1,000,000 of these compound gears a year go into robot vacuum drives, each turning at about 550 rpm on a fixed 2 mm steel pin. An acetal pinion 12 mm away, with 14 teeth of module 0.5 and a shift of +0.3, drives it; measured from the wheel's outer face, that pinion's teeth are free from 26.6 to 32 mm. It drives an acetal wheel 15.05 mm away, with 31 teeth of module 0.7 and a shift of −0.3, from 25.1 to 28.5 mm. That wheel takes 0.33 N m when the robot is blocked. The gear floats between thrust faces at 24.95 and 32.15 mm, in grease. The upper face has a relief round the pin, 4.2 mm across and 0.4 mm deep, which clears a gate's stub.

Two wheels have to share 7.2 mm of height, so this gear carries its larger wheel on top. The wheel has 34 teeth, is 3 mm wide and lies above 29 mm, clear of the driven wheel that ends at 28.5 mm. The pinion below has 12 teeth and is 3.9 mm long.

The pinion's teeth are short for their load: 0.33 N m / 10.85 mm = 30 N on 3.4 mm of width gives about 40 MPa. PA6-GF30 keeps about 80 MPa warm and damp, twice what is needed, and it differs from the acetal on both sides.

Injection moulding forms both sets of teeth together. A ring gate at the wheel's back fills the hub evenly, without a weld line. A recess 1.2 mm deep thins the wheel's web, and the pin enters through a chamfer at the pinion's end.

The part in CadQuery (millimetres):

```python
"""Second gear, drawn upside down: z = 0 is its wheel's back, 32 mm from the drive wheel's outer face, and the pinion points up. SECOND_Z gives the heights as fitted."""

import math
import cadquery as cq

STAGES = [(0.5, 10, 36), (0.5, 14, 34), (0.7, 12, 31), (0.8, 12, 31)]
PRESSURE_ANGLE = 20
SHIFT = 0.3  # plus on pinions, minus on wheels
BACKLASH = 0.06  # taken off the teeth of each moulded gear
ROOT_RADIUS = 0.25  # modules
SECOND_Z = (25.1, 29, 32)  # pinion below, wheel above
GEAR_BORE_D = 2.12
GEAR_HUB_D = 7.2


def polar(r, angle):
    return r * math.cos(math.radians(angle)), r * math.sin(math.radians(angle))


def spur_gear(module, count, shift, start, end):
    """An involute spur gear from the height start to end, with a tooth on +x."""
    pitch_r, angle = module * count / 2, math.radians(PRESSURE_ANGLE)
    base, tip, root = pitch_r * math.cos(angle), pitch_r + module * (1 + shift), pitch_r - module * (1.25 - shift)
    involute = lambda a: math.tan(a) - a
    thick = module * (math.pi / 2 + 2 * shift * math.tan(angle)) - BACKLASH
    half = lambda r: math.degrees(thick / (2 * pitch_r) + involute(angle) - involute(math.acos(min(base / r, 1))))
    mid = base + 0.4 * (tip - base)

    outline = cq.Workplane("XY", origin=(0, 0, start)).moveTo(*polar(root, -half(base)))
    for k in range(count):
        a = k * 360 / count
        if k:
            outline = outline.lineTo(*polar(root, a - half(base)))
        outline = (
            outline.lineTo(*polar(base, a - half(base)))
            .threePointArc(polar(mid, a - half(mid)), polar(tip, a - half(tip)))
            .lineTo(*polar(tip, a + half(tip)))
            .threePointArc(polar(mid, a + half(mid)), polar(base, a + half(base)))
            .lineTo(*polar(root, a + half(base)))
        )
    return (
        outline.close()
        .extrude(end - start)
        .edges("|Z")
        .filter(lambda e: math.hypot(e.Center().x, e.Center().y) < root + 0.001)
        .fillet(ROOT_RADIUS * module)
    )


def make_second_gear(recess=1.2, lead_in=0.3):
    """The wheel of one stage on z = 0, and above it the pinion of the next. The pin enters at the pinion's end; the other has the ring gate."""
    wheel_w, height = SECOND_Z[2] - SECOND_Z[1], SECOND_Z[2] - SECOND_Z[0]
    module, _, count = STAGES[1]
    pinion_module, pinion_count, _ = STAGES[2]

    wheel = spur_gear(module, count, -SHIFT, 0, wheel_w)
    pinion = spur_gear(pinion_module, pinion_count, SHIFT, wheel_w, height)

    # ring recess around the hub, both walls with 5 degrees of draft
    recess_r, hub_r = module * (count - 8.5) / 2, GEAR_HUB_D / 2
    draft = recess * math.tan(math.radians(5))
    ring = (
        cq.Workplane("XZ")
        .polyline([(hub_r - draft, 0), (recess_r, 0), (recess_r - draft, recess), (hub_r, recess)])
        .close()
        .revolve(360, (0, 0), (0, 1))
    )

    return (
        wheel.union(pinion)
        .cut(ring)
        .faces(">Z")
        .workplane(origin=(0, 0, 0))
        .cskHole(GEAR_BORE_D, GEAR_BORE_D + 2 * lead_in, 90)
    )


result = make_second_gear()
```
